The emergency stop at the rear of a barn robot needs a mount that also keeps cows and walls from pressing it by chance, while a person can still strike it at once. The button fits a standard 22 mm panel opening, has a 13 mm threaded body with a 5 mm nut, and its 33 mm head ends 36 mm from the panel's face. Behind it is a vertical steel plate with a 52 mm opening round the button's axis and two M8 threads, 36 mm to each side and 11 mm above that axis; another assembly begins 32 mm below the axis. Slurry and wash water reach it, and we build 80 a year.

One folded sheet does both jobs: its back is the button's panel, and its sides and top are the guard. S235 of 3.04 mm leaves enough of the button's thread for the nut, and is stiff enough to be rubbed against.

The hood is 50 mm deep. The button's head ends 39 mm from the plate behind, so a flat surface meets the hood's edges about 11 mm before the button. For walls 40 mm would do, which sets the head back 1 mm. But a cow isn't flat: a rump of 150 mm radius bulges about 7.5 mm in between the sides, which are 94 mm apart, and would press the button in a hood of 40 mm. At 50 mm it stops about 3 mm short. A knee of about 60 mm radius bulges 23 mm and can still press the button, and a hoof or a muzzle that is narrower than the hood can still get in, as a hand can. Inside, 30 mm stays free on each side of the head and 16 mm above it, and the front and bottom are open. A hand gets in easily and water runs out.

Steel on steel doesn't keep water out of the plate's 52 mm opening, which the hood's back overlaps by only 3 mm at the bottom. A bead of sealant goes round the opening before the hood is screwed on.

The top flap is narrower than the sides are apart, which leaves open corners of about 4 mm. The three flaps then bend without touching and need no weld. The blank is laser-cut with its 22.3 mm and two 9 mm holes, bent, tumbled and painted. The paint is yellow and not the robot's red, against which the red button is hard to find.

The model, in build123d:

```python
"""Stop hood, painted yellow. Its back lies on y = 0, sealed to the plate, and it opens toward -y. z is up from the floor; the button's axis is at x = 0, z = 290."""

from build123d import *

T1 = 1.52
T3 = 3.04
T4 = 3.42
T5 = 4.76
T6 = 6.35
T8 = 7.94
T10 = 9.53
BEND_R = {T1: 3.5, T3: 3, T4: 5, T5: 5, T6: 8, T8: 12, T10: 12}  # inside bend radius for each plate
CLEAR = {3: 3.4, 4: 4.5, 5: 5.5, 6: 6.6, 8: 9, 10: 11, 12: 13.5, 16: 17.5}  # clearance holes, ISO 273 medium
STOP_Z, HOOD_W, HOOD_Z, HOOD_TOP, HOOD_DEEP, HOOD_SCREWS = 290, 100, 261, 326, 50, [(-36, 301), (36, 301)]  # so deep that a cow's rump doesn't reach the button
LOW = (Align.CENTER, Align.CENTER, Align.MIN)


def folded(points, t, r=None):
    """Section of a sheet t thick that lies left of the line through points, with round bends."""
    r, near = r or BEND_R[t], [Vector(*p) for p in points]
    left = [(b - a).normalized().rotate(Axis.Z, 90) for a, b in zip(near, near[1:])]
    far = [near[0] + left[0] * t, *(p + (a + b) * (t / (1 + a.dot(b))) for p, a, b in zip(near[1:], left, left[1:])), near[-1] + left[-1] * t]
    with BuildSketch(mode=Mode.PRIVATE) as section:
        Polygon(*[(p.X, p.Y) for p in near + far[::-1]], align=None)
        for p, q, a, b in zip(near[1:], far[1:], left, left[1:]):
            outside, inside = (p, q) if a.cross(b).Z > 0 else (q, p)
            fillet(section.vertices().sort_by_distance(inside)[0], r)
            fillet(section.vertices().sort_by_distance(outside)[0], r + t)
    return section.sketch


def holes(plane, spots, d, depth):
    """Holes that enter at plane and run along its normal."""
    with Locations(*[plane * Pos(*spot) for spot in spots]):
        Cylinder(d / 2, depth, align=LOW, mode=Mode.SUBTRACT)


w, edge = HOOD_W / 2, T3 + BEND_R[T3]
with BuildPart() as hood:
    extrude(Plane.XY.offset(HOOD_Z) * folded([(w, -HOOD_DEEP), (w, 0), (-w, 0), (-w, -HOOD_DEEP)], T3), HOOD_TOP - edge - 1 - HOOD_Z)
    extrude(Plane.YZ * folded([(0, HOOD_Z), (0, HOOD_TOP), (-HOOD_DEEP, HOOD_TOP)], T3), w - edge - 1, both=True)
    holes(Plane.XZ, HOOD_SCREWS, CLEAR[8], T3)
    holes(Plane.XZ, [(0, STOP_Z)], 22.3, T3)  # panel hole of IEC 60947-5-1

result = hood.part
```
